The hinge blocks of a dryer's door are screwed to a 4 mm face plate of 316L, too thin to hold the threads. I want a backing piece behind the plate for each block.

Take the hinge axis as x = 0 and the block's middle as y = 0. Two M6 screws come through the plate at x 12, y ±16, and reach 10.5 mm beyond its rear face. At the lower blocks a gas fitting is screwed into the plate from behind, on the axis itself at x 0, y 0. Its hexagon measures 11.6 mm over the corners.

The screws must go in from the front with nobody holding anything behind. The door weighs 3 kg, which pulls on a block with about 20 N. The place is damp, and the whole face plate is electropolished once everything is on it. Four per machine make 600 a year.

Since nobody can hold a nut behind the plate, the pad is welded there and carries both threads. That asks for 316L, the same steel as the plate, so that it welds and electropolishes with it.

It is cut by laser from 8 mm plate, then drilled and tapped M6 at y ±16. Eight millimetres give eight turns of thread, where the face plate alone would give four. The door's 20 N is small; the threads are there for the tightening of the screws. The screws reach 10.5 mm, so they fill the pad and stand out by 2.5 mm.

The pad measures 16 × 50 mm and spans x 6 to 22. It can't be centred on the screws at this width, because the gas fitting's corners reach x 5.8. Moved over by 2 mm, it keeps 6 mm from the screws' axes to the near edge, and a straight edge would clear the fitting's corners by 0.2 mm. The corners have 2 mm radii.

At the lower blocks that 0.2 mm is too little. The screws' 6.6 mm holes in the plate let the pad shift by 0.3 mm before it is welded, and a weld bead on this edge would lie under the fitting's hexagon and keep it off its seat. So the near edge has a recess 3 mm deep from y -9 to 9, with 2 mm radii in its corners. It leaves 3.2 mm beside the fitting, and 2.9 mm if the pad has shifted; the weld stays out of the recess.

CAD program (OpenSCAD, mm):

```openscad
// Hinge pad. Takes a hinge block's screws behind the face plate

$fn = 96;

BLOCK_H = 50;
BLOCK_SCREWS = [[12, -16], [12, 16]];  // from the pin's axis and the block's middle
HINGE_PAD_T = 8;
FITTING_RECESS = [3, 18];  // depth and length, in the near edge beside the gas fitting; no weld in it
eps = 0.01;

module drill(points, d, depth) {
    for (p = points)
        translate([p[0], p[1], -eps])
            cylinder(d = d, h = depth + 2 * eps);
}

// Rounded rectangle, centred.
module window(width, height, radius) {
    offset(r = radius)
        square([width - 2 * radius, height - 2 * radius], center = true);
}

difference() {
    translate([BLOCK_SCREWS[0][0] + 2, 0, 0])
        linear_extrude(HINGE_PAD_T)
            window(16, BLOCK_H, 2);
    drill(BLOCK_SCREWS, 6, HINGE_PAD_T);
    translate([BLOCK_SCREWS[0][0] - 6, 0, -eps])
        linear_extrude(HINGE_PAD_T + 2 * eps)
            window(2 * FITTING_RECESS[0], FITTING_RECESS[1], 2);
}
```
